A drawn tube, 40 × 2 mm, drives the robot's wrist bend. It needs an end piece that carries its gear and bearing. A second shaft turns inside it.

Positions along the tube, from the elbow axis:
- Tube begins: 280 mm.
- Ball bearing, 40 mm bore: 248 to 260, fitted from the gear end.
- Lip seal for a 35 mm track: lip at 240.
- Reducer with a 36 mm hole, slid over from the gear end: 131 to 192.
- Gear, 32 mm bore: 118 to 130, with an 8 × 5 × 10 mm low key and a retaining ring on its outer side.
- Inside, both 21 mm outside: needle bearing 136 to 148, shaft seal 149 to 152.
- Inner shaft: 15 mm at the needles, growing to 20 mm by 164.

Peak torque is 14.7 N m at up to 2,450 rpm, in grease.

Everything slides on from the gear end, so the outside must grow step by step: 31.98 mm for the gear, 34.4 mm through the reducer, 35 mm for the seal and 40.01 mm for the bearing, which stops on a 45 mm collar. The 34.4 mm neck clears the reducer's hole by 0.8 mm all round.

Inside, a 20.98 mm seat holds needle bearing and seal. A lip of 18 mm bore behind it backs the seal. From there a 23 mm bore gives the 20 mm shaft 1.5 mm of room.

The keyway is the thin spot: 3.1 mm deep, it leaves 2.2 mm of wall. Taken as a tube of 25.8 × 21.4 mm, it sees 14,700 / 1,780 = 8 MPa.

I turn it from 16MnCr5 and carburise the seats and seal track, but not the weld end. A 35.9 mm spigot centres it in the tube for welding. The seats are ground afterwards, once the shaft is straight.

The model, in CadQuery:

```python
"""Tube tail."""

import cadquery as cq

K5 = 0.01
G6 = 0.02
CIRCLIP = {32: (30.3, 1.6)}  # DIN 471 by shaft: the groove's root and width
DRILL_POINT = 0.3  # of the diameter
WHEEL_X = {"J5": 118}
WHEEL_W = 12
TUBE_WHEEL_D = 32
SEAT_40 = 40 + K5
NEEDLE_SEAT = 21 - 2 * K5
TUBE_TAIL = [(22.4, 114), (31, 114), (TUBE_WHEEL_D - G6, 114.5), (TUBE_WHEEL_D - G6, 130), (34.4, 130), (34.4, 234), (35, 236), (35, 247), (39, 247),
             (SEAT_40, 248), (SEAT_40, 260), (45, 260), (45, 264), (40, 267), (40, 280), (35.9, 280), (35.9, 289.5), (34.9, 290), (18, 290), (18, 152),
             (NEEDLE_SEAT, 152), (NEEDLE_SEAT, 136), (21.4, 135), (21.4, 114.5)]

# DIN 6885 parallel key with square (B) ends, and the depth of its keyway in the shaft
KEY_WIDTH, KEY_LENGTH, KEY_IN_SHAFT = 8, 10, 3.1


def section(steps):
    """Half the section of a turned shape."""
    return cq.Workplane("XZ").polyline([(d / 2, z) for d, z in steps]).close()


def turned(steps):
    return section(steps).revolve(360, (0, 0, 0), (0, 1, 0))


def clip_groove(d, face, side):
    """For the circlip of a shaft d, on that side of a hub's face."""
    root, width = CIRCLIP[d]
    end = face + side * width
    return turned([(root, face), (d + 1, face), (d + 1, end), (root, end)])


def drilled(d, top, depth):
    bottom = top - depth
    return turned([(0, top), (d, top), (d, bottom), (0, bottom - DRILL_POINT * d)])


def keyway(d, z):
    """The closed keyway of a shaft along z, on its +x side."""
    place = cq.Plane(origin=(d / 2 - KEY_IN_SHAFT, 0, z), xDir=(0, 0, 1), normal=(1, 0, 0))
    return cq.Workplane(place).slot2D(KEY_LENGTH + KEY_WIDTH, KEY_WIDTH).extrude(KEY_IN_SHAFT + 5)


result = (
    turned(TUBE_TAIL)
    .cut(clip_groove(TUBE_WHEEL_D, WHEEL_X["J5"], -1))
    .cut(drilled(23, max(z for _, z in TUBE_TAIL), 132))
    .cut(keyway(TUBE_WHEEL_D, WHEEL_X["J5"] + WHEEL_W / 2 + 0.5))
)
```
